Low rails and stones can strike the front edge of a rover's deck, an aluminium sheet 140 mm wide and 2.5 mm thick. A buffer under that edge should meet them first, with up to 54 N of push from the wheels. It hangs from two tapped M2.5 holes in the deck, 80 mm apart and 4.5 mm behind the edge. A sheet cover stands 9.5 mm behind the edge, its top 8 mm below the deck's underside; it must draw out forwards beneath the buffer with the buffer in place. The housing above reaches 6 mm ahead of the deck's edge, and the buffer shouldn't pass it. Use is outdoors, on dewy grass. One piece a year is wanted.

The cover's top edge decides the height: at 7.5 mm the strip leaves 0.5 mm for the cover to slide out below. It is 12 mm deep, from 3 mm ahead of the deck's edge to 9 mm behind it, so over its length a blow meets plastic before the sheet. A length of 104 mm would span both screws with 12 mm to spare at each end. But it would leave the outer 18 mm of the deck's edge bare on each side, where a stone would strike the sheet first. So the strip is as long as the deck is wide, 140 mm, and reaches 30 mm past each screw.

PETG is tough and doesn't mind dew. If a stone pushes with 54 N on the very end of the 140 mm strip, the near screw takes 54 × 110 / 80 = 74 N and bears on its hole with 74 / (2.5 × 5.5) = 5.4 MPa, which PETG stands easily. For a single piece, printing needs no tool. The flat face that meets the deck lies on the print bed, so the counterbores open upward and need no support.

These counterbores, 5.4 mm wide and 2 mm deep, sink the screw heads out of the cover's way. The corners are rounded to 1.5 mm and the lower edges chamfered by 0.5 mm.

The model, in build123d:

```python
"""Nose strip. The dark buffer under the deck's front edge.

Origin in the middle of its lower face; the front is -y. STRIP_Y and the screws' places count from the rover's middle, where the deck's edge is at y = -115.
"""

from build123d import *

M2, M2_5, M3, M4 = 2, 2.5, 3, 4
CLEAR = {M2: 2.4, M2_5: 2.9, M3: 3.4, M4: 4.5}
STRIP_W, STRIP_L, STRIP_H, STRIP_Y = 140, 12, 7.5, -112
STRIP_SCREWS = [(s * 40, -110.5) for s in (1, -1)]

with BuildPart() as strip:
    with BuildSketch():
        RectangleRounded(STRIP_W, STRIP_L, 1.5)
    extrude(amount=STRIP_H)
    chamfer(strip.edges().group_by(Axis.Z)[0], 0.5)
    with Locations(*[Pos(x, y - STRIP_Y) * Rot(180, 0, 0) for x, y in STRIP_SCREWS]):
        CounterBoreHole(CLEAR[M2_5] / 2, 2.7, 2)

result = strip.part
```
